Design the mount from which a sprung castor arm hangs under a mobile robot's chassis. The chassis offers four M8 threads in its flat underside, on one line across the robot at 55 and 90 mm each side of centre, and the arm turns on a 12 mm pin that lies parallel to that line, 42 mm straight below it. The arm straddles the mount: its bushes' flanges face inward at 115 mm each side of centre, its floor passes 26 mm below the pin's axis, and it swings up by 5 degrees. When half of the robot's weight comes onto the castors the pin sees about 400 N; the place is open to floor dust and splashes, and ten are built a year.

Two pin supports far apart and one bolting face make a U. I cut it from 4 mm S235 by laser and bend it twice, with its web against the chassis. The load is small: 200 N in each 4 mm leg is about 4 MPa under a 12 mm pin. The thickness is there for stiffness.

The legs' outer faces are 114.4 mm from centre, which leaves 0.6 mm of play to each bush flange. The mount is 36 mm wide, and the legs end 16 mm below the pin. Their corners are then 24.1 mm from the axis, so the arm's floor clears them by 1.9 mm at any angle.

The web has four 9 mm holes for the M8 screws. Bending would throw two separate holes out of line, so the pin's holes are reamed together afterwards, to 12.05 mm. The piece is tumbled and powder-coated, with both pin holes plugged: a coat of only 0.06 mm on their walls would leave 11.93 mm, and the pin would not go in.

The part in build123d (millimetres):

```python
"""Arm hanger, as it hangs in the robot. The origin is on the floor midway between the drive wheels, x rearward and z up; the chassis's underside is at z = 172, and the pin's axis at x = -6, z = 130."""

import math
from build123d import *

CHASSIS_LOW = 172
BRACKET_T = 4
ARM_PIVOT = (-6, 130)
ARM_Y = 120
HANGER_W = 36
HANGER_BOLT_Y = (-90, -55, 55, 90)
ARM_PLAY = 0.6
HANGER_BORE = 12.05
CLEAR = {3: 3.4, 4: 4.5, 5: 5.5, 6: 6.6, 8: 9, 10: 11}
Y = Vector(0, 1, 0)
Z = Vector(0, 0, 1)


def seat(at, way, x_way=None):
    """The place at a point with z along way."""
    return Plane(at, x_dir=x_way, z_dir=way).location


def folded(line, t, r):
    """The section of a bent sheet along its centre line; r is the inside radius of all bends, or one for each."""
    points = [Vector(p) for p in line]
    ways = [(b - a).normalized() for a, b in zip(points, points[1:])]
    lefts = [Z.cross(w) for w in ways]
    mitres = [lefts[0], *((a + b) / (1 + a.dot(b)) for a, b in zip(lefts, lefts[1:])), lefts[-1]]
    radii = r if isinstance(r, tuple) else (r,) * len(line)
    with BuildSketch() as section:
        with BuildLine():
            Polyline(*(p - m * t / 2 for p, m in zip(points, mitres)), *[p + m * t / 2 for p, m in zip(points, mitres)][::-1], close=True)
        make_face()
        for point, mitre, a, b, radius in zip(points[1:], mitres[1:], ways, ways[1:], radii):
            inward = mitre * math.copysign(t / 2, a.cross(b).Z)
            fillet(section.vertices().sort_by_distance(point + inward)[0], radius)
            fillet(section.vertices().sort_by_distance(point - inward)[0], radius + t)
    return section.sketch


def channel(y, low, top, t, r):
    """A U of sheet, y to each side over the outside, its web's outer face at low and its legs' ends at top."""
    web = low + math.copysign(t / 2, top - low)
    return folded([(t / 2 - y, top), (t / 2 - y, web), (y - t / 2, web), (y - t / 2, top)], t, r)


def pierce(d, *places, reach=6):
    """Holes square through a wall of the part at hand."""
    with Locations(*places):
        Cylinder(d / 2, 2 * reach, mode=Mode.SUBTRACT)


HANGER_Y = ARM_Y - BRACKET_T - 1 - ARM_PLAY

x, z = ARM_PIVOT
with BuildPart() as hanger:
    with BuildSketch(Plane.YZ.offset(x)):
        add(channel(HANGER_Y, CHASSIS_LOW, z - 16, BRACKET_T, BRACKET_T))
    extrude(amount=HANGER_W / 2, both=True)
    pierce(HANGER_BORE, seat((x, 0, z), Y), reach=ARM_Y)
    pierce(CLEAR[8], *[(x, y, CHASSIS_LOW) for y in HANGER_BOLT_Y])

result = hanger.part
```
